- Needed: the fixed half of a lock that keeps a switchgear door shut while its breaker is on.
- Datum: lower left corner of the door's inner face; x right, z up, y into the cabinet.
- Door: 2 mm steel, hinged at x 10; it can be welded to. An opening ends at x 139.
- Moving hook: a 2 mm plate at y 15 to 17. When on, it hangs down to z 140 and its edge reaches x 152 to 153. When off, it stays left of x 145 below z 150.
- The hook must get in while the door is still 3 degrees ajar, about 7 mm at this place.
- If the door is shut with the breaker already on, it must push the hook aside and latch.
- Room: y up to 33, x 146 to 185.
- Load: 100 N at the door's free edge, x 378, is about 260 N here.
- 4,000 a year.

The hook comes from the left, so the catch reaches past it on the right and turns a barb back toward it. It is an angle of 3 mm DC01: an arm 20 wide and 32 long, and a foot 24 high that lies flat on the door for spot welds. Laser cutting and one fold need no tool of their own.

The barb stands 7.5 out from the arm, starting at x 147.5, so it overlaps the hook by about 5. Its holding face is at y 24.5, which is 7.5 behind the hook's back. That gap lets the hook in with the door 3 degrees ajar.

From its tip the barb slopes back 7 over 7.5, and this ramp cams the hook aside when the door is shut on it. The barb's root is 7.5 deep: 260 N at 5 mm over 28 mm³ gives 46 MPa. The foot bends more: 260 N at 10.5 mm from its middle, over 30 mm³, gives 91 MPa. The hook also pulls 15 mm to the left of the foot's middle, and this twist of 3900 N mm adds about 71 MPa of shear. Together they make about 153 MPa, so the softest DC01, which yields from 140 MPa, may just begin to yield at its surface. Yielded right through, its 20 by 3 section carries 6300 N mm of bending or 6900 of twist, against 2730 and 3900 here, so the foot holds.

The part in OpenSCAD (millimetres):

```openscad
/* Door catch. Its origin lies on the door's inner face, at x 147.5 and z 147 from the door's lower left corner: the barb's tip and the arm's top.
The hook swings in before its barb while the door is still 3 degrees open.
The barb's ramp cams the hook aside if the door is shut while the breaker is on. */

$fn = 96;
eps = 0.01;

T_HEAVY = 3;
CHAMFER = 0.5;
// width and length; the barb's reach and its face; the welded foot's height
DOOR_CATCH = [20, 32];
DOOR_BARB = [7.5, 24.5];
DOOR_FOOT = 24;

width = DOOR_CATCH[0];
length = DOOR_CATCH[1];
barb = DOOR_BARB[0];
face = DOOR_BARB[1];

// Sketch in y and z; extrudes toward +x.
module side(x = 0) {
    translate([x, 0, 0]) rotate([90, 0, 90]) children();
}

function arc(centre, r, from, to, steps = $fn / 4) =
    [for (k = [0 : steps])
        let (a = from + (to - from) * k / steps)
        centre + r * [cos(a), sin(a)]];

// The section of a bent sheet, with its outer corner at the origin; radius is that of the inside of the bend.
module folded(length, foot, t, radius) {
    bend = radius + t;
    polygon(concat(
        [[length, -t], [length, 0]],
        arc([bend, -bend], bend, 90, 180),
        [[0, -foot], [t, -foot]],
        arc([bend, -bend], radius, 180, 90)
    ));
}

union() {
    side(barb)
        linear_extrude(width)
            folded(length, DOOR_FOOT, T_HEAVY, T_HEAVY);

    // the barb, run into the edge of the sheet
    translate([0, 0, -T_HEAVY])
        linear_extrude(T_HEAVY)
            polygon([
                [0, face], [barb, face], [barb + eps, face],
                [barb + eps, length], [barb, length], [0, face + CHAMFER]
            ]);
}
```
